Pupils fly our quadcopters into gates, and the arm tips and motors take the hits. I need a protector for the tip.

The arm is carbon, 4 mm thick. From the motor axis its tip has a flat end 12.5 mm out and 11 mm wide. Its sides lie 12.3 mm off the centreline, from 6 mm outboard to 7 mm inboard, with straight corners between; further in, it narrows to 14 mm. The motor's 28 mm bell turns from 6 mm above the arm's top face.

Four M3 motor screws come from below on a 16 mm circle, at 45 degrees to the arm. Each passes through a bought sleeve, 5 mm in diameter and 1.5 mm long under a 7 mm flange, which bears on the arm and takes the clamp. The arm has an 8.5 mm centre hole that should stay open. Allow for 300 N end-on. Quantity: 4,000 a year, used outdoors.

This piece has to give under a blow and spring back, so it is TPU. At 4,000 a year an injection mould pays.

It is a shallow tray, open toward the craft, that pushes onto the tip with 0.15 mm of play. The wall is about 1.9 mm thick and follows the eight-sided tip. That puts its outside 14.3 mm or more from the motor axis, just past the bell's 14 mm, so with the craft level an upright flat obstacle meets the guard before the bell. That lead is slight: once the craft leans some 3 degrees toward the obstacle, and in forward flight it leans far more, the bell's upper edge, 15 mm above the arm, gets there before the guard, and the guard does not shield the motor. The propeller reaches far past both and strikes before either. An end-on 300 N spreads over the arm's end face at about 8 MPa. The rim stands 0.2 mm above the arm's top, well below the bell.

The floor is 1.5 mm, the length of the sleeves. Their holes are 4.9 mm, so the sleeves press in and stay with the guard. A tongue of floor runs 11 mm inboard to surround the two inner screws. Walls have 1 degree of draft, and the outer edges are rounded 0.9 mm.

CAD program (CadQuery, mm):

```python
"""Arm guard. The origin is on the motor's axis at the floor's underside, 5.5 mm below the arm's top face; +x points outboard."""

import math
import cadquery as cq

pad_half, pad_tip, pad_tip_half, pad_corner, pad_start = 12.3, 12.5, 5.5, 6, -7  # eight-sided motor pad, from the motor's axis
arm_hole_d = 8.5
motor_pcd = 16
guard_wall, guard_floor, guard_h, guard_play, guard_draft, guard_round = 2, 1.5, 5.7, 0.15, 1, 0.9
guard_tongue, guard_tongue_r = [(-4, 11), (-11, 8.5)], 3  # the floor runs on under the arm, round the inner screws
limiter_d = 5
limiter_tight = 0.1


def sin(a):
    return math.sin(math.radians(a))


def both_sides(side):
    """The corners on the +y side, then their mirror images."""
    return [*side, *[(x, -y) for x, y in reversed(side)]]


def motor_pad(grow=0.0):
    """The corners of the arm's tip on its +y side, from the motor's axis."""
    slant = grow * math.tan(math.radians(22.5))
    return [(pad_tip + grow, pad_tip_half + slant), (pad_corner + slant, pad_half + grow)]


def guard_outline(grow, start, z, end_r=0.0):
    corners = both_sides([*motor_pad(grow), (start, pad_half + grow)])
    sketch = cq.Sketch().polygon([*corners, corners[0]])
    sketch = sketch.vertices("not <X").fillet(1.5 + grow).reset()
    if end_r:
        sketch = sketch.vertices("<X").fillet(end_r).reset()
    return sketch.moved(cq.Location(cq.Vector(0, 0, z)))


def guard_room(start=pad_start - 9, high=guard_h):
    """The seat of the arm's tip."""
    return (
        cq.Workplane("XY")
        .placeSketch(
            guard_outline(guard_play, start, guard_floor),
            guard_outline(guard_play + high * sin(guard_draft), start, guard_floor + high),
        )
        .loft()
    )


lean = guard_h * sin(guard_draft)
guard = (
    cq.Workplane("XY")
    .placeSketch(
        guard_outline(guard_wall, pad_start - 0.5, 0, 1.4),
        guard_outline(guard_wall + lean, pad_start - 0.5 - lean, guard_h, 1.4),
    )
    .loft()
    .faces("<Z or >Z")
    .edges()
    .fillet(guard_round)
    .cut(guard_room())
)

tongue = (
    cq.Workplane("XY")
    .polyline(both_sides(guard_tongue))
    .close()
    .extrude(guard_floor)
    .edges("|Z and <X")
    .fillet(guard_tongue_r)
)
arm_hole = cq.Workplane("XY").circle(arm_hole_d / 2).extrude(guard_floor)
limiter_holes = (
    cq.Workplane("XY")
    .polarArray(motor_pcd / 2, 45, 360, 4)
    .circle((limiter_d - limiter_tight) / 2)
    .extrude(guard_floor)
)

result = guard.union(tongue).cut(arm_hole).cut(limiter_holes)
```
